We split a drone's tilting camera case at its pivot axis, and need the lower half. Datum: x along the pivot, y aft, z up, split at z 0.

The upper half is 23.2 mm wide, from y -26 to 11.2. Two 1.7 mm thread-forming screws come down through it at (±6.6, -20.4).

Shared between the halves:
- servo, y -15 to 5, z ±4.3, with ears 3.7 mm longer at each end, at x 1.5 to 2.7
- camera head, 8.4 mm square, y -24.75 to -18.8, with a 6 mm lens forward to y -27.5; it must not shift
- a 6.6 mm trunnion to x -13.7, with four wires through it, and a 6 mm servo hub at +x

Yours to carry: a WiFi board, 20 x 20 x 0.8, top at z -5.4, centred at y -5, with a 2.3 mm high shield underneath, 12 mm wide, from y -12 to 1. It gives off 1.2 W. Two ribs of the upper half, at x ±8.7 to ±10.2 and y -10.6 to -9.4, reach down to its top and hold it.

Tilting 90° down, the case passes a bracket 12.1 mm from the pivot. 60,000 a year.

Everything rests on ribs and ledges that rise from the floor, so injection moulding in ABS makes it in one shot, with 1.1 mm walls.

Depth follows from the stack. The shield ends at z -8.5. One millimetre of air and the wall bring the outside to z -10.6. The WiFi board rests on four ledges at its edges, held down by the upper half's two ribs, with 1.1 mm between it and the servo. Four vents, 12 x 1.4 mm, open the floor beneath it, so air can reach both faces. Its temperature is to be tested.

The back is round, with an 11.2 mm radius about the pivot, and clears the bracket by 0.9 mm as the case tilts.

Two ribs under the camera head end 0.25 mm below it and carry pointed crests, 0.5 mm high and 2 mm long, which the screws crush to fit; further ribs hold it sideways. Plain ribs, 0.04 mm too high in each half, would nip it by only 0.08 mm in all. But each half's moulding scatters by about 0.05 mm, and the head by perhaps 0.1 mm, together 0.2 mm, so some heads would sit up to 0.12 mm loose. The upper half keeps such plain ribs, so the crests are crushed by 0.29 mm, or by 0.09 to 0.49 mm with the scatter. They stand in line with the screws, so that their thrust doesn't pry the halves open. Slots in two cross ribs take the servo's ears. Half of the trunnion, with a 4.4 mm bore for the wires, is moulded on one side. Outer edges are rounded to 1.7 mm.

CAD program (CadQuery, mm):

```python
"""Camera case bottom."""

import math
import cadquery as cq

DRAFT = 1.5  # outer faces
RIB = 1
RIB_DRAFT = 0.8  # ribs, bosses and holes
COVE, ROOT, TIGHT_ROOT = 0.6, 0.5, 0.3  # radii of the inside corners: between walls, at the roots of ribs and bosses, and where room is short
GAP = 0.1  # between mouldings that lie against each other
PILOT = 1.35
BOSS = 3.6
THIN_PCB = 0.8
CASE_VENTS, CASE_VENT_W, CASE_VENT_L, CASE_VENT_PITCH = 4, 1.4, 12, 4
CASE_W, CASE_FRONT, CASE_REAR, CASE_WALL = 23.2, -26, 11.2, 1.1
CASE_BELOW = 10.6
TRUNNION_D, TRUNNION_BORE, TRUNNION_END = 6.6, 4.4, -13.7
CASE_SCREW, BEZEL_D, BEZEL_END, OPTIC_D, HEAD = (6.6, -20.4), 10, -27.8, 6, 8.4
SERVO_Y = (-15, 5)
SERVO_W = 8.6
SERVO_EARS = 3.7
SERVO_EAR_X = (1.5, 2.7)
HEAD_BACK, HEAD_RIBS, HEAD_NIP = SERVO_Y[0] - SERVO_EARS - GAP, 3, 0.25  # two ribs in each half clamp the camera's square head; these end this far below it, and their crests reach as far into it
WIFI = 20
WIFI_TOP = -5.4
HORN_D = 6


def creases(body):
    """The edges off z = 0 at which two faces of a body meet at an angle."""
    faces = body.faces().vals()

    def sharp(edge):
        middle = edge.positionAt(0.5)
        pair = [face.normalAt(middle) for face in faces if any(edge.isSame(other) for other in face.Edges())]
        return abs(middle.z) > 0.01 and len(pair) == 2 and math.degrees(pair[0].getAngle(pair[1])) > 10

    return body.edges().filter(sharp)


def without(body, tools):
    """The body with all these shapes cut from it."""
    return cq.Workplane(obj=body.val().cut(*tools).clean())


def leaving(room, features, radius=ROOT):
    """The room with these ribs or bosses left standing in it, rounded at their roots."""
    old = cq.Compound.makeCompound([edge for shape in (room.val(), *features) for edge in shape.Edges()])

    def at_root(edge):
        middle = edge.positionAt(0.5)
        return abs(middle.z) > 0.01 and cq.Vertex.makeVertex(*middle.toTuple()).distance(old) > 0.001

    return without(room, features).edges().filter(at_root).fillet(radius)


def block(x0, x1, y0, y1, z0, z1):
    return cq.Solid.makeBox(x1 - x0, y1 - y0, z1 - z0, cq.Vector(x0, y0, z0))


def rod(start, way, d, length):
    return cq.Solid.makeCylinder(d / 2, length, cq.Vector(*start), cq.Vector(*way))


def post(x, y, tip, root, d, draft=RIB_DRAFT):
    """An upright boss, or the pin that cores a hole: d across at its tip, and wider toward its root."""
    length = abs(root - tip)
    if not draft:
        return rod((x, y, tip), (0, 0, root - tip), d, length)
    return cq.Solid.makeCone(d / 2, d / 2 + length * math.tan(math.radians(draft)), length, cq.Vector(x, y, tip), cq.Vector(0, 0, root - tip))


def rib(x0, x1, y0, y1, tip, root, draft=RIB_DRAFT):
    """An upright rib or pad, or the steel that cores a slot: that size at its tip, and wider toward its root."""
    grow = abs(root - tip) * math.tan(math.radians(draft))

    def outline(z, g):
        corners = [(x0 - g, y0 - g, z), (x1 + g, y0 - g, z), (x1 + g, y1 + g, z), (x0 - g, y1 + g, z)]
        return cq.Wire.makePolygon([cq.Vector(*corner) for corner in corners], close=True)

    return cq.Solid.makeLoft([outline(tip, 0), outline(root, grow)], True)


def both(shape):
    return [shape, shape.mirror("YZ")]


def case_body(height, inset):
    """A half of the camera's case, drawn above its pivot: round behind, so that it clears the bracket as it tilts."""
    front, top, rear = CASE_FRONT - 0.1 + inset, height - inset, CASE_REAR - inset
    flat_end = math.sqrt(rear**2 - top**2)
    side = (
        cq.Workplane("YZ", origin=(-CASE_W, 0, 0))
        .moveTo(front, -top)
        .lineTo(flat_end, -top)
        .threePointArc((rear, 0), (flat_end, top))
        .lineTo(front, top)
        .close()
        .extrude(2 * CASE_W)
        .edges("|X and <Y")
        .fillet(4 - inset)
    )
    plan = cq.Sketch().rect(CASE_W - 2 * inset, CASE_REAR + 1 - CASE_FRONT - 2 * inset).vertices().fillet(3.5 - inset)
    walls = (
        cq.Workplane("XY", origin=(0, (CASE_FRONT + CASE_REAR + 1) / 2, 0))
        .placeSketch(plan)
        .extrude(2 * height, taper=DRAFT)
    )
    return creases(side.intersect(walls)).fillet(COVE + CASE_WALL - inset)


def case_half(roof, hole, depth, own_ribs):
    (x0, x1), (y0, y1) = SERVO_EAR_X, SERVO_Y
    trunnion = rod((TRUNNION_END, 0, 0), (1, 0, 0), TRUNNION_D, 3).intersect(block(-20, 0, -5, 5, 0, 5))
    bezel = post(0, -17, 0.001, 6, 2 * (-17 - BEZEL_END), -DRAFT).intersect(rod((0, CASE_FRONT + 1, 0), (0, -1, 0), BEZEL_D, 3))
    half = case_body(roof, 0).union(cq.Workplane(obj=trunnion)).union(cq.Workplane(obj=bezel))

    room = leaving(case_body(roof, CASE_WALL), both(post(*CASE_SCREW, 0, roof, BOSS + 0.4)))
    room = leaving(room, [*(rib(x0 - 2, x1 + 2.5, y, y + RIB, 0.5, roof) for y in (y0 - GAP - RIB, y1 + GAP)), *own_ribs], TIGHT_ROOT)
    ribs = [
        *both(rib(HEAD_RIBS - RIB / 2, HEAD_RIBS + RIB / 2, CASE_FRONT, HEAD_BACK - 0.4, HEAD / 2 + HEAD_NIP, roof)),  # the head's cradle: above or below it, and beside it
        *both(rib(HEAD_RIBS - 0.05, HEAD_RIBS + 0.05, CASE_SCREW[1] - 0.75, CASE_SCREW[1] + 0.75, HEAD / 2 - HEAD_NIP, HEAD / 2 + HEAD_NIP + 0.1, 25)),  # crests that the screws crush, in line with them
        *both(rib(HEAD / 2 + 0.05, CASE_SCREW[0], CASE_SCREW[1] - RIB, CASE_SCREW[1] + RIB, 0.3, roof)),
        rib(-CASE_SCREW[0], CASE_SCREW[0], CASE_SCREW[1] - RIB / 2, CASE_SCREW[1] + RIB / 2, HEAD / 2 + 0.3, roof),
    ]
    half = half.cut(without(room, ribs))

    half = without(half, [
        rib(x0 - GAP, x1 + GAP, y0 - 2, y1 + 2, SERVO_W / 2 + GAP, -1),  # the servo's ears lie in these slots
        rod((0, 0, 0), (-1, 0, 0), TRUNNION_BORE, 20),
        rod((0, 0, 0), (1, 0, 0), HORN_D + 0.5, 20),
        rod((0, -24, 0), (0, -1, 0), OPTIC_D + 2 * GAP, 6),
        *both(post(*CASE_SCREW, depth, -1, hole, 0)),
    ])
    vents = (  # air enters under the WiFi module's shield, rises round its ends and leaves above the servo
        cq.Workplane("XY", origin=(0, (y0 + y1) / 2, roof))
        .rarray(CASE_VENT_PITCH, 1, CASE_VENTS, 1)
        .slot2D(CASE_VENT_L, CASE_VENT_W, 90)
        .extrude(-CASE_WALL)
    )
    return half.cut(vents)


ledges = [ledge for y in (SERVO_Y[0] + 1, SERVO_Y[1] - 2) for ledge in both(rib(WIFI / 2 - 2, CASE_W / 2, y, y + RIB, THIN_PCB - WIFI_TOP, CASE_BELOW))]
bottom = case_half(CASE_BELOW, PILOT, CASE_BELOW - 1.6, ledges).mirror("XY")

result = bottom
```
